- Middle frame of a closed, fanless servo motor: holds the stator core and passes on about 180 W at stall, to the air and through the front casting to the mounting plate.
- Datum: front end face and shaft axis; x left, y up, seen from the front.
- Two end castings stand 120.7 mm apart. Their outline is a 108 mm square with 66.8 mm flats and R11 corner notches.
- Their spigots, 2.5 mm high with a 0.5 mm lead-in chamfer, are 93.78 mm (front) and 95.28 mm (rear). Both must run true to the core's bore.
- Steel core: 95.09 mm outside, 114 long, starting at 2.8. A notch 4.05 mm wide, down to radius 43.7, lies at 315°.
- M5 tie screws pass at x ±46, y ±28.7.
- An O-ring in each casting, 1.5 mm thick in a groove of 97.8 mm mean diameter, seals on the end face (IP65). The protective earth passes through both end faces, so they stay bare metal.
- 3 mm dowels reach in 6 mm: front (28.9, 46), rear (-28.9, 46). They set angle only.
- Core torque: 15.1 N m. Epoxy that cures at 160 °C is allowed.
- 3,000 a year.

The section is constant and needs cooling surface, so it is extruded in 6063-T6, sawn, and faced at both ends: a sawn face would neither seal nor hold the castings square. Each side has seven fins, 1.6 mm at the tip, between two broad bars. The bars on the left and right sides hold the tie screws. The wall behind the fins is 3.2 mm.

The bore is 95 mm, so the heated frame shrinks onto the core by 0.09 mm. Epoxy fills the gap that opens at 160 °C, and the grip returns on cooling. A ledge of 93.5 mm stops the core at 2.8 mm.

The core swells the frame. The registers, 93.8 and 95.3 mm and 2.3 mm deep, are therefore turned last, from the core's bore.

Two holes of 3.98 mm, 12 mm from each end, take pins that run in the core's notch. They set its angle and back up the bond. These holes go right through the wall, so the pins are pressed in and sealed with the same epoxy. The dowel holes are 3.3 mm, loose enough that a dowel can't push a spigot off centre.

CAD program (build123d, mm):

```python
"""Finned housing."""

import math
from build123d import *

half = 54
flat = 33.4  # half the width of each flat
notch_r = 11
edge_r = 0.8
housing_len = 120.7
bore_d = 95
ledge_d, ledge_len = 93.5, 2.8  # the bore's narrower front end: the stator stops on it
register_stock, register_len = 0.3, 2.3
front_register_d, rear_register_d = ledge_d + register_stock, bore_d + register_stock
tie_x, tie_y = 46, 28.7
tie_spots = [(i * tie_x, j * tie_y) for i in (1, -1) for j in (1, -1)]
tie_hole_d = 5.5
dowel_d = 3  # the dowels clock the castings; the spigots centre them, and the clamped faces carry the torque
dowel_x, dowel_y = flat - 1.5 * dowel_d, 46  # in the middle of the upper edge bars
front_dowel, rear_dowel = (dowel_x, dowel_y), (-dowel_x, dowel_y)
dowel_slip_d = dowel_d + 0.3  # the holes move outward as the housing swells, and the dowels must not fight the spigots
dowel_slip_depth = 8
fin_offsets = (-18, -10.7, -5.3, 0, 5.3, 10.7, 18)
fin_tip = 1.6
fin_tip_r = 0.6
fin_taper = 4
fin_root_r = 50.7
groove_r = 1.2
bar_from = 25  # where the broad edge bars begin
bore_chamfer = 0.4
bore_relief, bore_relief_len = 0.4, 2.2  # in the corner behind the ledge
core_pin_d, core_pin_len, core_pin_angle = 4, 8, 315
core_pin_r = 44  # their inner ends; the outer ends are pressed flush
core_pin_hole_d = core_pin_d - 0.02
core_pin_zs = (12, housing_len - 12)


def rise(length, angle):
    return length * math.tan(math.radians(angle))


ON_FLOOR = (Align.CENTER, Align.CENTER, Align.MIN)


def rounded(corners, z=0):
    """A face at height z, inside the corners (x, y, radius)."""
    with BuildSketch(Plane.XY.offset(z)) as face:
        with BuildLine():
            FilletPolyline([c[:2] for c in corners], radius=[c[2] for c in corners], close=True)
        make_face()
    return face.sketch


def turned(points):
    """The half section (radius, z) of a round feature."""
    with BuildSketch(Plane.XZ) as face:
        Polygon(*points, align=None)
    return face.sketch


def radial(r, angle, z):
    """A place at the radius r, whose z points away from the axis."""
    return Rot(0, 0, angle) * Pos(r, 0, z) * Rot(0, 90, 0)


def dowel_slip_hole():
    """Drilled, going down from z = 0."""
    r = dowel_slip_d / 2
    with BuildPart() as hole:
        revolve(turned([(0, 0), (r + 0.3, 0), (r, -0.3), (r, -dowel_slip_depth), (0, -dowel_slip_depth - rise(r, 31))]), Axis.Z)
    return hole.part


def finned_corners():
    """The extrusion's outline: four like sides, each with seven fins between two edge bars."""
    edges = [-bar_from, *[y + i * fin_tip / 2 for y in fin_offsets for i in (-1, 1)], bar_from]
    side = [(half, -flat, edge_r)]
    for lower, upper in zip(edges[::2], edges[1::2]):
        roots = [y + way * rise(half - math.sqrt(fin_root_r ** 2 - y ** 2), fin_taper) for y, way in ((lower, 1), (upper, -1))]
        side += [(half, lower, fin_tip_r), *[(math.sqrt(fin_root_r ** 2 - y ** 2), y, groove_r) for y in roots], (half, upper, fin_tip_r)]
    side += [(half, flat, edge_r), (flat, flat, notch_r)]
    return [(x * c - y * s, x * s + y * c, r) for c, s in ((1, 0), (0, 1), (-1, 0), (0, -1)) for x, y, r in side]


def bore_profile():
    """The finned housing's bore (radius, z), from its rear end to the ledge."""
    r, c, relief_end = bore_d / 2, bore_chamfer, ledge_len + bore_relief_len
    return [(r + c, housing_len), (r, housing_len - c), (r, relief_end), (r + bore_relief, relief_end - 3 * bore_relief),
            (r + bore_relief, ledge_len), (ledge_d / 2, ledge_len)]


def register_profiles():
    """The rear and the front register (radius, z), each from its end face to where it runs out into the bore."""
    c, run_out = bore_chamfer, register_stock / 2 + 0.05
    steps = [(c, 0), (0, c), (0, register_len), (-run_out, register_len + run_out)]
    return [[(size / 2 + x, z + way * h) for x, h in steps] for size, z, way in ((rear_register_d, housing_len, -1), (front_register_d, 0, 1))]


r, c = ledge_d / 2, bore_chamfer
with BuildPart() as housing:
    extrude(rounded(finned_corners()), amount=housing_len, dir=(0, 0, 1))
    revolve(turned([(0, housing_len), *bore_profile(), (r, c), (r + c, 0), (0, 0)]), Axis.Z, mode=Mode.SUBTRACT)
    for register in register_profiles():
        revolve(turned([(0, register[0][1]), *register, (0, register[-1][1])]), Axis.Z, mode=Mode.SUBTRACT)
    with Locations(*tie_spots):
        Hole(tie_hole_d / 2)
    with Locations(Location((*front_dowel, 0), (180, 0, 0)), Location((*rear_dowel, housing_len))):
        add(dowel_slip_hole(), mode=Mode.SUBTRACT)
    # Reamed for the stator's pins
    with Locations(*[radial(core_pin_r, core_pin_angle, z) for z in core_pin_zs]):
        Cylinder(core_pin_hole_d / 2, 2 * core_pin_len, align=ON_FLOOR, mode=Mode.SUBTRACT)

result = housing.part
```
